This is the front wall of a clamping beam that holds sheet down with 120 kN over 1830 mm while flanges of any length are folded up to 120 degrees in front of it. With the middle of the fold line as datum, its lower front edge lies 172 mm behind and 117 mm above, on a floor plate that rises 3 degrees to the rear; end plates 45 mm thick close the beam, with inner faces 1003.5 mm to each side. A 95 mm sleeve for the pull-down pin starts 963 mm out at each end, its axis 148 mm behind and 115 mm above the fold line, and the pin's cap, whose inner face is at 953 mm, has a 30 mm long screw that comes out toward the middle. There it faces the end of the beam's lip, a bar 30 mm deep and 32 mm high in front of the plate's lower edge, which reaches 917 mm to each side; 150 beams a year are planned.

A flange folded to 120 degrees leans back at 60 degrees to the bed. The plate slopes at the same 60 degrees, so it stays about 90 mm behind the flange however long that is.

It also carries the beam's bending. With 60 kN at each end the moment is 60 × 0.5685 m = 34 kN m, or 39.4 kN m in the plane of the slope. A section of 400 × 20 mm has 533,000 mm³, which gives 74 MPa. S355 plate is strong enough and welds well.

Its outline is plasma cut, 2007 mm long to fit between the end plates. The lower edge is bevelled to 57 degrees, the angle between slope and floor, so that it stands flat for welding.

Both lower corners are cut away, 91.5 mm along and 87 mm up. That clears the sleeves and ends 41 mm inward of the pins' caps. The lip reaches 5 mm further out, which leaves 36 mm in which to draw out the 30 mm screws.

The part in CadQuery (millimetres):

```python
"""Beam front plate, drawn lying flat.

The origin is the middle of its lower front edge, not the fold line; y runs up the slope and z out of the front face.
"""

from math import radians, tan
import cadquery as cq


def tand(a):
    return tan(radians(a))


SIDES = (-1, 1)
SIDE_X = 1026
END_T = 45
BEAM_X = SIDE_X - END_T / 2
BEAM_SLOPE, FRONT_W, FRONT_T, NOTCH_X = 60, 400, 20, 912
FLOOR_SLOPE = 3
WEDGE = BEAM_SLOPE - FLOOR_SLOPE

piece = (
    cq.Workplane("YZ")
    .polyline([(0, 0), (FRONT_W, 0), (FRONT_W, -FRONT_T), (FRONT_T / tand(WEDGE), -FRONT_T)])
    .close()
    .extrude(BEAM_X, both=True)
)

notches = (
    cq.Workplane("XY")
    .pushPoints([(s * (NOTCH_X + BEAM_X) / 2, 87 / 2) for s in SIDES])
    .rect(BEAM_X - NOTCH_X, 87)
    .extrude(-FRONT_T)
)

result = piece.cut(notches)
```
